Each wing of a sprayer's boom has two level 35 mm square arms, one above the other with 245 mm between them, and this piece stiffens the pair near its root. Measured from the machine's middle, the plates that hold the arms end at 435 mm, and a 40 mm tube crosses under the upper arm from 650 to 690 mm, with its underside 197 mm above the lower arm's top face. The wing weighs 57 kg and jolts triple that; the boom works outdoors in spray, and 80 pieces are needed a year.

A diagonal between the arms carries the wing's weight as plain compression, where the arms would otherwise have to bend. It has to slip under the crossing tube, and this sets its slope.

It starts 470 mm from the machine's middle and rises outward at 37°. Its lower end stays 10 mm clear of the root plates, and its top edge passes the crossing tube with nearly 10 mm to spare. It meets the upper arm at 795 mm.

In a jolt the wing pulls with 1.7 kN, so the brace carries 1.7 / sin 37° = 2.8 kN. A 30 × 30 × 3 tube of S235 has about 300 mm² and sees 9 MPa. At 30 mm it stays within the width of the arms.

Both ends are sawn parallel, flat to the arms. The brace is 407 mm long on its axis, serves either wing, and is welded and painted.

CAD program (build123d, mm):

```python
"""Arm brace. z runs outward and up along its axis, x inward and up. The origin is the middle of the lower end, on the lower arm's top face, 470 mm from the machine's middle."""

import math
from build123d import *

ARM = (35, 35, 3)
LOWER_ARM_Z = 1868
UPPER_ARM_Z = 2148
BRACE = (30, 30, 3)
BRACE_ANGLE = 37
CUT = Mode.SUBTRACT


def outline(points):
    """A face through corners (x, y) or (x, y, radius)."""
    face = Face(Wire.make_polygon([p[:2] for p in points]))
    for x, y, radius in (p for p in points if len(p) == 3):
        face = face.fillet_2d(radius, [face.vertices().sort_by_distance((x, y, 0))[0]])
    return face if face.normal_at().Z > 0 else -face


def rectangle(x0, x1, y0, y1, radius=0):
    return [(x, y, radius) if radius else (x, y) for x, y in ((x0, y0), (x1, y0), (x1, y1), (x0, y1))]


def pad(points, thickness, plane=Plane.XY, mode=Mode.ADD):
    extrude(plane * outline(points), thickness, dir=plane.z_dir, mode=mode)


def block(x0, x1, y0, y1, z0, z1, radius=0, mode=Mode.ADD):
    pad(rectangle(x0, x1, y0, y1, radius), z1 - z0, Plane.XY.offset(z0), mode)


def box_tube(size, length, start=0, radius=None):
    (width, height, wall), radius = size, radius or 1.5 * size[2]
    block(-width / 2, width / 2, -height / 2, height / 2, start, start + length, radius)
    block(wall - width / 2, width / 2 - wall, wall - height / 2, height / 2 - wall, start, start + length, radius - wall, CUT)


BRACE_L = (UPPER_ARM_Z - LOWER_ARM_Z - ARM[1]) / math.sin(math.radians(BRACE_ANGLE))

normal = (math.cos(math.radians(BRACE_ANGLE)), 0, math.sin(math.radians(BRACE_ANGLE)))
with BuildPart() as brace:
    box_tube(BRACE, BRACE_L + 2 * BRACE[0], -BRACE[0])
    split(bisect_by=Plane((0, 0, 0), z_dir=normal), keep=Keep.TOP)
    split(bisect_by=Plane((0, 0, BRACE_L), z_dir=normal), keep=Keep.BOTTOM)

result = brace.part
```
